This lever turns an actuator's push into the lift of a mowing deck. All positions are from its pivot, with angles from forward toward up.

- Pivot: 12 mm pin in a bush of 14 mm outside diameter.
- Deck pin: same pin and bush, 212 mm at 197°.
- Tie rod: 10 mm pin in a 12 mm bush, 130 mm at 65°.
- Actuator: 8 mm pin, 62 mm at 70°. Its rod runs 31.5 mm outboard of the lever's middle. A boss, 20 mm across and 17 mm long, is welded to the lever round the pin's hole, and an ear welded to the cross tube holds the pin's outer end.
- Cross tube to the opposite lever: 25 mm square, 88 mm at 48°, turned by 48°.

The tie rod's fork has a slot of 10.2 mm, which must also take a 1 mm bush flange. The lever swings 12° one way and 46° the other. Each actuator pushes 1.5 kN on a lever of up to 62 mm. If one corner of the deck jams, the cross tube brings both pushes, 186 N m, into one arm. Expect grit and rain, and 3,000 pieces a year.

All five connections have parallel axes, so a flat plate can hold them, with the boss and the ear to carry the actuator's pin out to its rod. The fork allows at most 9.2 mm of thickness; I take 8 mm.

The jammed corner sizes the long arm. It tapers from 16 mm radius at the pivot to 14 mm at the deck pin. Just outside the pivot's boss, 21 mm from its centre, the arm is 31.6 mm wide. There 186 × 191/212 = 168 N m gives 168,000/(8 × 31.6²/6) = 126 MPa, which S355 carries with margin.

The upper arm is one smooth outline round the other three points. Its 27 mm radius about the cross tube leaves at least 11 mm of metal at the corners of the opening. That opening is 25.4 mm square, so the tube slides through and is welded.

The outline is laser-cut. Bush seats are cut undersize and reamed, because a press fit needs a truer hole than the laser leaves.

The part in CadQuery (millimetres):

```python
"""Front crank."""

import math
import cadquery as cq


def polar(centre, radius, angle):
    return (centre[0] + radius * math.cos(math.radians(angle)), centre[1] + radius * math.sin(math.radians(angle)))


THICK = 8
ARM_L, ARM_ANGLE = 212, 197  # lower arm
TIE_R, TIE_ANGLE, PUSH_R, PUSH_ANGLE, TUBE_R, TUBE_ANGLE = 130, 65, 62, 70, 88, 48
ARM_END, TIE_EYE = polar((0, 0), ARM_L, ARM_ANGLE), polar((0, 0), TIE_R, TIE_ANGLE)
PUSH_EYE, TUBE_AT = polar((0, 0), PUSH_R, PUSH_ANGLE), polar((0, 0), TUBE_R, TUBE_ANGLE)
TUBE_W = 25
TUBE_WALL = 2.5
BUSH_D = 14
FORK_BUSH_D = 12
PUSH_HOLE = 8.2


def tangents(circles):
    """The straight runs of a belt laid anticlockwise round circles (centre, radius): start, end, angle of the outward normal."""
    runs = []
    for (a, ra), (b, rb) in zip(circles, circles[1:] + circles[:1]):
        normal = math.degrees(math.atan2(b[1] - a[1], b[0] - a[0]) - math.acos((ra - rb) / math.dist(a, b)))
        runs.append((polar(a, ra, normal), polar(b, rb, normal), normal))
    return runs


def belt_plate(*circles):
    """The plate inside a belt laid anticlockwise round circles (centre, radius)."""
    runs = tangents(circles)
    belt = cq.Workplane("XY").moveTo(*runs[0][0])
    for (start, end, normal), following, (centre, radius) in zip(runs, runs[1:] + runs[:1], circles[1:] + circles[:1]):
        middle = polar(centre, radius, normal + (following[2] - normal) % 360 / 2)
        belt = belt.lineTo(*end).threePointArc(middle, following[0])
    return belt.close().extrude(THICK / 2, both=True)


def crank_plate(*head):
    """A bell crank about its pivot; head: the circles that its upper arm is drawn round."""
    holes = (
        cq.Workplane("XY")
        .pushPoints([(0, 0), ARM_END])
        .circle(BUSH_D / 2)
        .extrude(THICK, both=True)
        .moveTo(*TIE_EYE)
        .circle(FORK_BUSH_D / 2)
        .extrude(THICK, both=True)
    )
    return belt_plate(((0, 0), 16), (ARM_END, 14)).union(belt_plate(((0, 0), 21), *head)).cut(holes)


push_hole = cq.Workplane("XY").moveTo(*PUSH_EYE).circle(PUSH_HOLE / 2).extrude(THICK, both=True)

tube_hole = (
    cq.Workplane("XY")
    .box(TUBE_W + 0.4, TUBE_W + 0.4, 2 * THICK)
    .edges("|Z")
    .fillet(2 * TUBE_WALL)
    .rotate((0, 0, 0), (0, 0, 1), TUBE_ANGLE)
    .translate((*TUBE_AT, 0))
)

crank = crank_plate((TUBE_AT, 27), (TIE_EYE, 14), (PUSH_EYE, 17)).cut(push_hole).cut(tube_hole)

result = crank
```
